The vacuum blower of a jib crane stands on the floor behind the column, on rubber mounts. It needs a base that ties the mounts to the slab.

With x along the motor from its flange, and y = 0 on its axis:
- Blower about 50 kg, feet at x = 40 and 180, y = ±80.
- Four mounts, 40 mm in diameter and 40 high, each with an M8 stud 9 mm long below.
- The motor's fins hang down to 4 mm above the level of its feet.
- The blower's housing lies beyond the flange, at x below 0. Its underside is 15 mm below the level of the feet at x = 0, slopes to 35 mm at x = -8, and is 49 mm below at its lowest, x = -58 to -72.
- Floor fixings are M16 bonded anchors that stand 50 mm out of the floor, with a 3 mm washer and a 14.8 mm nut.
- The column's base plate begins at y = -105.
- 150 a year.

A plain plate is enough, but the blower's housing and the anchors set how thick it is. The housing hangs 49 mm below the feet, and the mounts are 40 mm high: a 10 mm plate would hold it only 1 mm off the floor, and 20 mm holds it 11 mm off. The anchors stand 50 mm out of the floor, right under the motor. The fins hang 44 mm above the plate. On a 10 mm plate that leaves 4 mm over the anchors, too little for a machine that rocks on rubber. At 20 mm it is 14, and washer and nut still fit with 12 mm of thread to spare.

The thickness also gives the mounts full threads: four M8 holes tapped straight into the plate, on the feet's 140 x 160 pattern.

The outline is 230 x 204 mm, so each mount stands wholly on it and 3 mm stays free to the column's base. The plate ends at x = -5, 6 mm from the housing's sloping edge, which is the tightest gap to the machine. Two 20 mm holes for the anchors lie on the centreline, 170 apart, between the mounts where a socket can reach them before the blower goes on.

It is laser cut from S235. The four M8 holes are drilled 6.8 mm and tapped, since that is too small to laser cut cleanly through 20 mm.

The part in CadQuery (millimetres):

```python
"""Pump base."""

import cadquery as cq

BASE_T = 20
ANCHOR_HOLE = 20
PUMP_FEET_X = (40, 180)
PUMP_FEET_Y = 80
PUMP_BASE_T = BASE_T
PUMP_FEET = [(x, j * PUMP_FEET_Y) for x in PUMP_FEET_X for j in (-1, 1)]
PUMP_ANCHORS = [(PUMP_FEET_X[0] - 15, 0), (PUMP_FEET_X[1] + 15, 0)]

result = (
    cq.Workplane("XY")
    .center(sum(PUMP_FEET_X) / 2, 0)
    .rect(230, 204)
    .extrude(PUMP_BASE_T)
    .edges("|Z")
    .fillet(12)
    .cut(cq.Workplane("XY").pushPoints(PUMP_FEET).circle(4).extrude(PUMP_BASE_T))
    .cut(
        cq.Workplane("XY")
        .pushPoints(PUMP_ANCHORS)
        .circle(ANCHOR_HOLE / 2)
        .extrude(PUMP_BASE_T)
    )
)
```
